Two of a small quadcopter's four rotors turn clockwise, seen from above. This is their propeller.

1. It sits on a flat motor bell, 15 mm across. Heights count from that face.
2. A 1.5 mm shaft stands 4.4 mm high at the centre. Two M1.4 threads, 1.4 mm deep, lie 4.3 mm either side of it, for screws 5 mm long with 2.5 mm heads.
3. The duct's bore is 57.2 mm. A guard passes 7.9 mm above the bell over the hub, and 6.5 mm at the duct's bore.
4. Lift is 0.29 N at about 21,000 rpm, from about 2 mN m; top speed is 28,000 rpm.
5. It flies indoors and out, in dry and damp air.
6. The maker's presses cannot fill polycarbonate thinner than 1 mm.
7. 200,000 a year are needed.

Thin blades waste less torque, and these taper to 0.7 mm at the tip. That rules out polycarbonate on these presses, so the propeller is moulded in PA6. At 55 mm across it leaves 1.1 mm to the duct, and 1% of growth in damp air uses under 0.3 mm of that.

Three blades, about 10.5 mm at their widest, twist from 27 degrees near the hub to 10.5 at the tip. 

A blade of about 0.15 g with its centre near 15 mm pulls with 19 N at 28,000 rpm. Over roughly 8 mm² at the root that is 2.4 MPa, so centrifugal load is no concern.

The hub is 13 mm across and 5 mm high, cored from below on both sides of a 4.6 mm bar that holds the bore and screws. The screw heads seat at 3.6 mm, which leaves exactly 1.4 mm of thread for the bell.

CAD program (FreeCAD, mm):

```python
"""Propeller CW."""

import math
import FreeCAD as App
import Part
from FreeCAD import Vector

SMALL_CLEAR_D = 1.6
SHAFT_D = 1.5
PROP_R, HUB_D, HUB_H, PROP_SCREW_R, PROP_SEAT = 27.5, 13, 5, 4.3, 3.6
BLADE = [(4.8, 3.2, 3, 2.4, 27, 1.4), (8, 4.3, 4.1, 2.5, 23, 1.2), (11.5, 5, 4.9, 2.7, 20, 1.05), (15, 5.1, 4.8, 2.7, 18, 0.95),
         (19, 4.8, 4.4, 2.6, 15, 0.85), (23.5, 4.2, 3.6, 2.4, 12.5, 0.75), (28, 3.3, 2.6, 2.2, 10.5, 0.7)]
BLADE_EDGES, BLADE_NOSE, CAMBER = (0.6, 0.3), 0.4, 0.04  # thickness behind the leading and before the trailing edge, and their rounding as a share of it


def lean(height, angle):
    return height * math.tan(math.radians(angle))


def polar(r, angle, z=0):
    return Vector(r * math.cos(math.radians(angle)), r * math.sin(math.radians(angle)), z)


def arc(start, middle, end):
    return Part.Arc(start, middle, end).toShape()


def tangent_arc(start, end, tangent):
    """An arc from start to end that leaves start along the unit vector tangent."""
    chord = end - start
    toward = tangent + chord / chord.Length
    return arc(start, start + toward * (chord.Length / toward.Length ** 2), end)


def post(x, y, z0, z1, d, draft=1.0):
    """A round boss or core pin: d across at z0, drafted toward z1."""
    return Part.makeCone(d / 2, d / 2 - lean(z1 - z0, draft), z1 - z0, Vector(x, y, z0))


def block(x, y, z0, z1, size, draft=1.0):
    """A pad or pocket: size across at z0, drafted toward z1."""
    outlines = []
    for z, inset in ((z0, 0), (z1, lean(z1 - z0, draft))):
        dx, dy = size[0] / 2 - inset, size[1] / 2 - inset
        outlines.append(Part.makePolygon([Vector(x - dx, y - dy, z), Vector(x + dx, y - dy, z), Vector(x + dx, y + dy, z),
                                          Vector(x - dx, y + dy, z), Vector(x - dx, y - dy, z)]))
    return Part.makeLoft(outlines, True, True)


def turned(points):
    """An (r, z) outline revolved about z."""
    outline = Part.makePolygon([Vector(r, 0, z) for r, z in points + points[:1]])
    return Part.Face(outline).revolve(Vector(0, 0, 0), Vector(0, 0, 1), 360)


def pilot(z0, z1, d):
    """A cored hole with a lead-in at its mouth, z0."""
    way = 0.25
    return turned([(0, z0 - way), (d / 2 + 0.4, z0 - way), (d / 2, z0 + way), (d / 2 - lean(z1 - z0, 0.5), z1), (0, z1)])


def blade_line(row, lift):
    """Leading edge, middle and trailing edge of a clockwise blade's section, lifted by a share of its thickness."""
    x, lead, trail, z, pitch, thick = row
    middle, lift = (trail - lead) / 2, lift / math.cos(math.radians(pitch + 5))
    return [Vector(x, -lead, z + lean(lead, pitch) + lift * BLADE_EDGES[0]),
            Vector(x, middle, z - lean(middle, pitch) + CAMBER * (lead + trail) + lift * thick),
            Vector(x, trail, z - lean(trail, pitch) + lift * BLADE_EDGES[1])]


def hub_pockets():
    """The hub is cored out on both sides of its screws."""
    pockets = post(0, 0, -0.5, HUB_H - 1.2, HUB_D - 2.3, 1.5)
    return pockets.cut(block(0, 0, -1, HUB_H, (4.6, HUB_D), -1.5))


def make_blade():
    sections = []
    for row in BLADE:
        upper, lower, camber = blade_line(row, 0.5), blade_line(row, -0.5), blade_line(row, 0)
        sections.append(Part.Wire([
            arc(*upper),
            arc(upper[2], camber[2] + Vector(0, BLADE_NOSE * BLADE_EDGES[1], 0), lower[2]),
            arc(*lower[::-1]),
            arc(lower[0], camber[0] - Vector(0, BLADE_NOSE * BLADE_EDGES[0], 0), upper[0]),
        ]))
    blade = Part.makeLoft(sections, True, False, False, 8)
    # The tip follows the duct, and is rounded at its leading corner
    z = -1
    lead, trail = polar(PROP_R, -2, z), polar(PROP_R, 4.5, z)
    sides = [Vector(x, y, z) for x, y in ((PROP_R - 2.4, 3.9), (PROP_R - 8, 8), (0, 8), (0, -8), (PROP_R - 10, -8), (PROP_R - 3.6, -4.8))]
    outline = Part.Wire(
        [arc(lead, Vector(PROP_R, 0, z), trail), tangent_arc(trail, sides[0], polar(1, 94.5))]
        + [Part.LineSegment(a, b).toShape() for a, b in zip(sides, sides[1:])]
        + [tangent_arc(lead, sides[-1], polar(1, -92))]
    )
    return blade.common(Part.Face(outline).extrude(Vector(0, 0, HUB_H + 3)))


def make_propeller_cw():
    hub = turned([(0, 0), (HUB_D / 2, 0), (HUB_D / 2 - 0.05, HUB_H - 0.25), (HUB_D / 2 - 0.3, HUB_H), (0, HUB_H)])
    blade = make_blade()
    blades = [blade.rotated(Vector(0, 0, 0), Vector(0, 0, 1), angle) for angle in (0, 120, 240)]
    propeller = hub.multiFuse(blades).removeSplitter()
    propeller = propeller.cut(hub_pockets())
    propeller = propeller.cut(pilot(0, HUB_H + 0.1, SHAFT_D + 0.12))
    for way in (1, -1):
        propeller = propeller.cut(post(0, way * PROP_SCREW_R, PROP_SEAT, HUB_H + 1, 2.8, -1))
        propeller = propeller.cut(post(0, way * PROP_SCREW_R, -0.5, HUB_H, SMALL_CLEAR_D, 0.5))
    return propeller


result = make_propeller_cw()
Part.show(result)
```
